In an ultra-high-vacuum gate valve, this part closes a 38 mm bore by pressing the 39 x 3 mm FKM O-ring that it carries onto a flat seat 47.7 mm across, against 140 N of atmosphere from either side and about 400 N of ring squeeze. With the valve shut, two 3 mm pins cross behind it, 7.5 mm from the seat, 9 mm above and 16 mm below the bore axis; links on both pins leave 14.2 mm between them, and a roller 6.2 mm across and 5.8 mm long sits midway on the lower pin, a 5.5 mm wide spring on the upper. The links fold it back 1.8 mm against a carriage face 5.65 mm from the seat, which has a slot 18.4 mm wide and 6.85 mm deep, then lift its centre 45.3 mm above the bore; it works at 1e-10 mbar without grease or trapped gas, bakes at 200 °C, and 400 are needed yearly.

The gate must seal both ways and fold back without losing its ring. I turn the disc from 304L and mill the pin ribs in one piece with it, so no weld can warp the sealing face.

The disc is 48.5 mm across. Raised, it clears the bore by 45.3 − 24.25 − 19 = 2 mm.

The dovetail groove is 2.8 mm wide at the mouth, so it holds the 3 mm cord if that sticks to the seat. At 2.2 mm deep, it limits squeeze to 27% before metal meets metal. Below it 1.6 mm remains: 540 N over the 118 mm round its inner corner is 4.6 N/mm, and with a 2.3 mm lever 6 × 4.6 × 2.3 / 1.6² = 25 MPa.

Two radial slots vent both undercuts. They are 1.8 mm deep, so the groove floor stays whole under the ring.

The ribs are 4 mm thick and 6 mm apart, which leaves 0.1 mm beside each link and each end of the roller. The pin holes go right through.

The model, in build123d:

```python
"""Gate. The origin is on the bore axis, in the face toward the seat; z points to the seat and y is up.

With the valve shut, the seat is at z = 0.05. SEAT_Y, GATE_Y and GATE_PIN_Y are places along the bore instead,
measured from the middle of the valve's cavity and positive away from the seat.
"""

from math import radians, tan
from build123d import *

CAVITY_T = 17
SEAT_Y = -CAVITY_T / 2
GATE_D = 48.5
GATE_T = 3.8
GATE_GAP = 0.05
GATE_Y = SEAT_Y + GATE_GAP
GATE_RING, GROOVE_MOUTH, GROOVE_DEPTH, GROOVE_LIP, GROOVE_FLANK, GROOVE_R = (39, 3), 2.8, 2.2, 0.2, 66, 0.4
GATE_VENT_W, GATE_VENT_DEPTH, GATE_VENT_R = 1.5, 1.8, 18.5
RIB_IN, RIB_OUT, RIB_WALL = 3, 7, 2.7
SMALL_PIN = 3
GATE_PIN_Y = -1
GATE_PINS = (9, -16)
DOWN = (Align.CENTER, Align.CENTER, Align.MAX)


def half_section(points):
    """The face to revolve about z, from pairs of diameter and height."""
    with BuildSketch(Plane.XZ) as section:
        Polygon(*[(d / 2, z) for d, z in points], align=None)
    return section.sketch


def rounded(width, depth, radius, at=(0, 0)):
    with BuildSketch() as outline:
        with Locations(at):
            RectangleRounded(width, depth, radius)
    return outline.sketch


def span_outline(width, ends, radius):
    return rounded(width, ends[1] - ends[0], radius, (0, sum(ends) / 2))


GATE_PIN_DEPTH = GATE_PIN_Y - GATE_Y
GATE_H = GATE_PIN_DEPTH + RIB_WALL
GROOVE_FLOOR = GROOVE_MOUTH + 2 * (GROOVE_DEPTH - GROOVE_LIP) / tan(radians(GROOVE_FLANK))
GROOVE_WALL = [(GROOVE_MOUTH, 0), (GROOVE_MOUTH, -GROOVE_LIP), (GROOVE_FLOOR, -GROOVE_DEPTH)]
DOVETAIL = [(sum(GATE_RING) + side * width, z) for side in (1, -1) for width, z in GROOVE_WALL[::side]]  # both lips close over the cord
RIB_ENDS = GATE_PINS[1] - RIB_WALL, GATE_PINS[0] + RIB_WALL


def rib_outline():
    return span_outline(2 * RIB_OUT, RIB_ENDS, 1)


with BuildPart() as gate:
    extrude(rib_outline(), -GATE_H)
    Box(2 * RIB_IN, GATE_D, GATE_H, align=DOWN, mode=Mode.SUBTRACT)
    Cylinder(GATE_D / 2, GATE_T, align=DOWN)
    revolve(half_section(DOVETAIL), mode=Mode.SUBTRACT)
    fillet(gate.edges(Select.LAST).group_by(Axis.Z)[0], GROOVE_R)
    with BuildSketch():
        with PolarLocations((GATE_VENT_R + GATE_D / 2) / 2, 2, 90):
            SlotCenterToCenter(GATE_D / 2 - GATE_VENT_R, GATE_VENT_W)
    extrude(amount=-GATE_VENT_DEPTH, mode=Mode.SUBTRACT)  # vents both undercuts, and leaves the floor whole
    with Locations(*[Location((0, y, -GATE_PIN_DEPTH), (0, 90, 0)) for y in GATE_PINS]):
        Hole(SMALL_PIN / 2)

result = gate.part
```
